A thin sheet guard covers a sliding beam. Its lower lip needs a firm hold on a stop post.

- Post: a flat rear face 50 mm wide. Its lower end is 5.5 mm above the lip's upper face.
- Lip: 1.5 mm steel sheet, lying level below this piece. It reaches in to 15 mm past the post's middle and is fastened from below.
- A moving buffer block passes 44 mm above the lip, so everything must stay under it.
- Load: about 100 N in any direction, from the 10 kg guard and from people handling it.
- The guard comes off for service. The surroundings are wet with release-agent mist.
- Quantity: 60 a year.

A small solid block does the job better than a bent bracket, because it can take threads for the thin lip directly. I cut it from 19.05 mm S235 plate: 48 mm wide, so it stays 1 mm inside the post's edges on both sides, and 30 mm deep.

Two 6.6 mm holes run through the depth for M6 screws into the post. They are 28 mm apart and 12.5 mm above the lip, which puts them 7 mm above the post's lower end, in solid metal. The block's top is 19 mm above the lip, so the buffer block passes with 25 mm to spare.

Two M5 threads, 10 mm deep, enter from below on the centreline, 14 mm apart. They lie between the M6 holes and do not cut into them. Two screws also stop the lip from turning. With only 100 N to hold, all of them are lightly loaded.

Powder coat protects the steel from the mist.

CAD program (CadQuery, mm):

```python
"""Guard foot. Holds the guard's lower lip to the stop post.
z = 0 on the lip's upper face; the post's rear face is at x = 450 and its middle at y = -100"""

import cadquery as cq

SKIN = 1.52
HEAVY_PLATE = 19.05
PITCH = {3: 0.5, 4: 0.7, 5: 0.8, 6: 1, 7: 1, 8: 1.25, 10: 1.5, 12: 1.75, 16: 1.5, 30: 1.5}
CLEAR = {3: 3.4, 4: 4.5, 5: 5.5, 6: 6.6, 8: 9, 10: 11, 12: 13.5}
POST_X, POST_Y = (380, 450), (-125, -75)
GUARD_Z = (495, 705)
STRAP_TOP = 502
GUARD_FOOT_LONG, GUARD_FOOT_SCREWS, LIP_SCREWS = 30, [(y, STRAP_TOP + 7) for y in (-114, -86)], [(x, -100) for x in (458, 472)]


def tap_drill(size):
    core = size - PITCH[size]
    return round(core, 1) if core < 13 else round(core * 2) / 2


def tapped_hole(d, depth):
    """A blind tapped hole from the origin along z, with its drill point."""
    core, floor = tap_drill(d), depth + 3 * PITCH[d]
    wall = [(d / 2, 0), (d / 2, depth), (core / 2, depth), (core / 2, floor), (0, floor + 0.3 * core)]
    return cq.Workplane("XZ").polyline([(0, 0), *wall]).close().revolve(360, (0, 0), (0, 1))


foot = cq.Workplane("XY", origin=(POST_X[1], POST_Y[0] + 1, 0)).box(
    GUARD_FOOT_LONG, POST_Y[1] - POST_Y[0] - 2, HEAVY_PLATE, centered=False
)

# Clearance holes
screws = (
    cq.Workplane("YZ", origin=(POST_X[1], 0, 0))
    .pushPoints([(y, z - GUARD_Z[0] - SKIN) for y, z in GUARD_FOOT_SCREWS])
    .circle(CLEAR[6] / 2)
    .extrude(GUARD_FOOT_LONG)
)
foot = foot.cut(screws)

for x, y in LIP_SCREWS:
    foot = foot.cut(tapped_hole(5, 10).translate((x, y, 0)))

result = foot
```
